A hand-wound toy needs a ribbon spring that drives its gear train.

- Torque at the arbor: at least 14 N mm fully wound.
- Usable winding: about 4 turns.
- Inner end: a hub of 6.6 mm with a rounded nose of 0.6 mm radius, undercut by 45 degrees. The arbor is turned until the nose picks the spring up.
- Outer end: a round chamber, 14.8 mm across and 3.3 mm deep. Two notches in its wall reach a radius of 8.75 mm, each with a rounded ledge of 0.6 mm radius. The outer end must not be fixed: when overwound, it has to slip from one notch to the other.
- Indoors, with a trace of silicone grease.
- 200,000 a year.

The chamber's depth allows a strip 3 mm wide, with 0.3 mm to spare. At 1,300 MPa, which 301 stainless bears in its hardest tempers, a thickness of 0.15 mm gives 1,300 x 3 x 0.15² / 6 = 14.6 N mm.

Length decides the turns. About 450 mm makes 12 turns when run down, most of them against the wall. Wound solid on the hub it fills a radius of 5.7 mm, which is (5.7 − 3.3) / 0.15 = 16 turns. The difference is the 4 that are asked for.

The program draws the spring run down in its chamber, not free. Coiled to that shape, it would give only 193,000 x 3 x 0.15³ / 12 x 4 x 2π / 450 = 9.1 N mm after 4 turns. So the coiler must leave it more open: the first half turn at a radius of 3.15 mm, to grip the hub, and the rest growing evenly from 4.9 mm to 11.3 mm at the tail. Wound tight, the strip then bears 1,300 MPa all along and gives the 14.6 N mm.

The strip is formed on a coiler from the inner end outward. That end is hooked through 135 degrees at a radius of 0.7 mm, with a 0.7 mm tab, so it wraps the undercut nose and can't slide off. The outer end is bent outward by only 90 degrees, with a tail of 0.6 mm. It rests on the ledge without gripping it, and so can slip.

The part in CadQuery (millimetres):

```python
"""Mainspring. From the hook for the hub to the tail, which is bent outward into a notch of the chamber. Drawn run down in the chamber, not in its free shape."""

from math import cos, radians, sin
import cadquery as cq

ROOM_R = 7.4
HUB_D = 6.6
STRIP_T = 0.15
STRIP_W = 3
PACK_HALF_TURNS = 21
PACK_PITCH = 0.22
HOOK_R, TAB_ANGLE, TAB_L, TAIL_L = 0.7, 135, 0.7, 0.6  # the inner hook with its tab, and the outer tail
COIL_IN_R, COIL_OUT_R = HUB_D / 2 + STRIP_T / 2 + 0.02, ROOM_R - STRIP_T / 2 - 0.02


def polar(r, angle):
    return r * cos(radians(angle)), r * sin(radians(angle))


def coil_radii():
    """Half turns, run down: one on the hub, two across the chamber, and the pack at its wall."""
    pack = [COIL_OUT_R - k * PACK_PITCH / 2 for k in range(PACK_HALF_TURNS, -1, -1)]
    crossings = [COIL_IN_R, COIL_IN_R, (COIL_IN_R + pack[0]) / 2, *pack]
    return [(a + b) / 2 for a, b in zip(crossings, crossings[1:])]


HOOK_CENTER = cq.Vector(COIL_IN_R - HOOK_R, 0)
TAB_WAY = cq.Vector(polar(1, 90 - TAB_ANGLE))
TAB_END = HOOK_CENTER + cq.Vector(polar(HOOK_R, -TAB_ANGLE))
TAB_TIP = TAB_END - TAB_WAY * TAB_L

strip = (
    cq.Workplane("XY")
    .moveTo(TAB_TIP.x, TAB_TIP.y)
    .lineTo(TAB_END.x, TAB_END.y)
    .threePointArc(HOOK_CENTER + cq.Vector(polar(HOOK_R, -TAB_ANGLE / 2)), (COIL_IN_R, 0))
)

x, side = COIL_IN_R, 1
for r in coil_radii():
    strip = strip.threePointArc((x - side * r, side * r), (x - side * 2 * r, 0))
    x, side = x - side * 2 * r, -side

dx, dy = polar(HOOK_R, 135)
spring = (
    strip.threePointArc((x + HOOK_R + dx, dy), (x + HOOK_R, HOOK_R))
    .lineTo(x + HOOK_R + TAIL_L, HOOK_R)
    .offset2D(STRIP_T / 2)
    .extrude(STRIP_W / 2, both=True)
)

result = spring
```
